Two hands turn this handle on top of an ornate book press, and it is the first thing a buyer looks at. 100 N from each hand must give at least 25 N m; a strong user will put 250 N on each grip.

It sits on a 26 mm shoulder of the vertical screw. From there up, the screw has a square 15.9 mm across flats, corners turned to 21 mm, 35 mm long. Above that is an M10 x 1 tip whose full thread starts at 37.7 mm and whose end is at 48 mm. A cap nut 27 mm across flats, tapped 12.5 mm deep, clamps the handle down.

At the lowest position the frame's hub is 24 mm below the shoulder, and its horns, about 115 mm out, are 50 mm below. The handle may sweep a circle of 400 mm at most. Yearly need: 1,000.

Hands must sit at least 250 mm apart to reach 25 N m. I put the full of the grips 280 mm apart, for 28 N m, on a handle 325 mm long. The grips swell to 33 mm and end round. They hang no lower than the shoulder, so fingers have about 50 mm over the horns.

One grey iron sand casting gives hub, arms and ornament together. It parts lengthwise, and the leaves are shallow enough to draw. The thinnest part of the arm is 20.4 mm across, 88 mm in from the hand: 250 N gives 22 N m and 26 MPa, well within grey iron.

The hub is 46 mm across its belly and faced to 38 mm high. That is 3 mm more than the square, so the cap nut bears on the handle and still has 9 mm of thread. The 16 mm square is broached from a 16.5 mm pilot hole, which leaves the broach only the corners to cut. Enamel finishes it.

CAD program (CadQuery, mm):

```python
"""Handle, from its middle, which is 19 mm above the screw's shoulder; z is up."""

from math import cos, radians, sin
import cadquery as cq

STOCK = 3  # cast on where a face is machined
RELIEF = 2
SQUARE = 16
SQUARE_PILOT = 16.5
HANDLE_L = 325
HANDLE_H = 38
BELLY_R, GRIP_R = 23, 16.5
BELLY = [(BELLY_R * cos(radians(a)), BELLY_R * sin(radians(a))) for a in (-30, 0, 30)]
GRIP_END = [(GRIP_R * cos(radians(a)), HANDLE_L / 2 - GRIP_R * (1 - sin(radians(a)))) for a in (0, 45, 90)]
KNOB = [[BELLY[-1], (20, 13), (18, 14.5)], [(17.5, 15), (17, 17.5), (15, HANDLE_H / 2)]]
ARM = [(0, 13), [(14, 13), (11.8, 22), (11, 32)], (11, 51), (10.2, 52), (10.2, 60), [(10.5, 60.5), (12.2, 62.5), (11, 64.5)], (11.3, 73),
       [(10.5, 75), (10.8, 87), (12, 102), (15.3, 130), (16.3, 140), GRIP_END[0]], GRIP_END]
ARM_LEAVES = [((26, 0), (36, 0), 5), ((38, 0), (50, 0), 5.5), ((37, 1), (37, 8.5), 5), ((37, -1), (37, -8.5), 5),
              *[((65.5, z), (74.5, z), 4) for z in (-8, -4.3, 0, 4.3, 8)]]
ARM_CHEVRON = [((40.5, 8.5 * side), (50.5, 2.5 * side), 2.5) for side in (1, -1)]
CUFF_EDGE_LEAVES = [((65.5, z), (74.5, z), 3.5, 5) for z in (-10.5, 10.5)]
HUB_SCROLLS = [((1, 5.5), (6.5, 9.5), 3), ((4.5, 1), (5.5, 6.5), 3), ((7.5, 8.5), (13.5, 7), 3), ((8, 1), (11, 6), 3), ((12, 1), (16.5, 4.5), 3)]
HUB_CARTOUCHE = ((0, -5), (0, 5), 5.5)


def turned(profile, plane="XZ"):
    """A solid about the plane's y axis, from (radius, height) corners, arcs of three points and splines of more."""
    at = profile[0]
    outline = cq.Workplane(plane).moveTo(*at)
    for run in profile[1:]:
        start, *rest = run if isinstance(run, list) else [run]
        if start != at:
            outline = outline.lineTo(*start)
        if len(rest) == 2:
            outline = outline.threePointArc(*rest)
        elif rest:
            outline = outline.spline(rest, includeCurrent=True)
        at = rest[-1] if rest else start
    return outline.close().revolve(360, (0, 0, 0), (0, 1, 0)).val()


def ellipsoid(centre, along, across, depth):
    """An ellipsoid from three half axes, the last of them along y, which is the way the pattern draws."""
    rows = [[*row] for row in zip((0, depth, 0), across.toTuple(), along.toTuple(), centre.toTuple())]
    return cq.Solid.makeSphere(1, angleDegrees1=-90).transformGeometry(cq.Matrix(rows))


def husk(root, tip, width, thickness):
    """A plump leaf that lies across the parting."""
    a, b = cq.Vector(root[0], 0, root[1]), cq.Vector(tip[0], 0, tip[1])
    across = (b - a).cross(cq.Vector(0, 1, 0)).normalized() * (width / 2)
    return ellipsoid((a + b) * 0.5, (b - a) * 0.5, across, thickness / 2)


def relief(leaves, ground, height=RELIEF):
    """Rounded leaves (root, tip, width) on the front and back of a turned shape, with no undercut."""
    def hit(x, z):
        line = cq.Edge.makeLine(cq.Vector(x, -50, z), cq.Vector(x, 0, z))
        point = min((v.Center() for v in line.intersect(ground).Vertices()), key=lambda p: p.y)
        face = ground.facesIntersectedByLine((x, -50, z), (0, 1, 0))[0]
        return point, face.normalAt(point).normalized()
    front = []
    for root, tip, width in leaves:
        (a, _), (b, _) = hit(*root), hit(*tip)
        top, normal = hit((a.x + b.x) / 2, (a.z + b.z) / 2)
        centre = (a + b) * 0.5 + cq.Vector(0, 0.4 / abs(normal.y), 0)
        across = (b - a).cross(normal).normalized() * (-width / 2)
        front.append(ellipsoid(centre, (b - a) * 0.5, across, centre.y - top.y + height / abs(normal.y) ** 0.5))
    return front + [leaf.mirror("XZ") for leaf in front]


def both_sides(leaves):
    """The leaves and their mirror images about x = 0."""
    return leaves + [((-a[0], a[1]), (-b[0], b[1]), w) for a, b, w in leaves if a[0] or b[0]]


as_cast = False

upper = [*KNOB, (14.5, HANDLE_H / 2 + STOCK), (0, HANDLE_H / 2 + STOCK + 0.5)]
lower = [[(r, -z) for r, z in run[::-1]] if isinstance(run, list) else (run[0], -run[1]) for run in upper[::-1]]
hub = turned([*lower, BELLY, *upper])
scrolls = both_sides(HUB_SCROLLS + [((a[0], -a[1]), (b[0], -b[1]), w) for a, b, w in HUB_SCROLLS])
shank = turned(ARM, "ZX")
arm = shank.fuse(
    *relief(ARM_LEAVES, shank),
    *relief(ARM_CHEVRON, shank, RELIEF / 2),
    *[husk(*leaf) for leaf in CUFF_EDGE_LEAVES],
).clean()
body = hub.fuse(*relief([HUB_CARTOUCHE, *scrolls], hub, RELIEF * 0.7)).clean()
part = cq.Workplane(obj=body.fuse(arm, arm.mirror("YZ")).clean())
if not as_cast:
    square = (
        cq.Workplane("XY").rect(SQUARE, SQUARE).extrude(HANDLE_H, both=True)
        .union(cq.Workplane("XY").circle(SQUARE_PILOT / 2).extrude(HANDLE_H, both=True))
    )
    part = part.intersect(cq.Workplane("XY").box(2 * HANDLE_L, HANDLE_L, HANDLE_H)).cut(square)

result = part
```
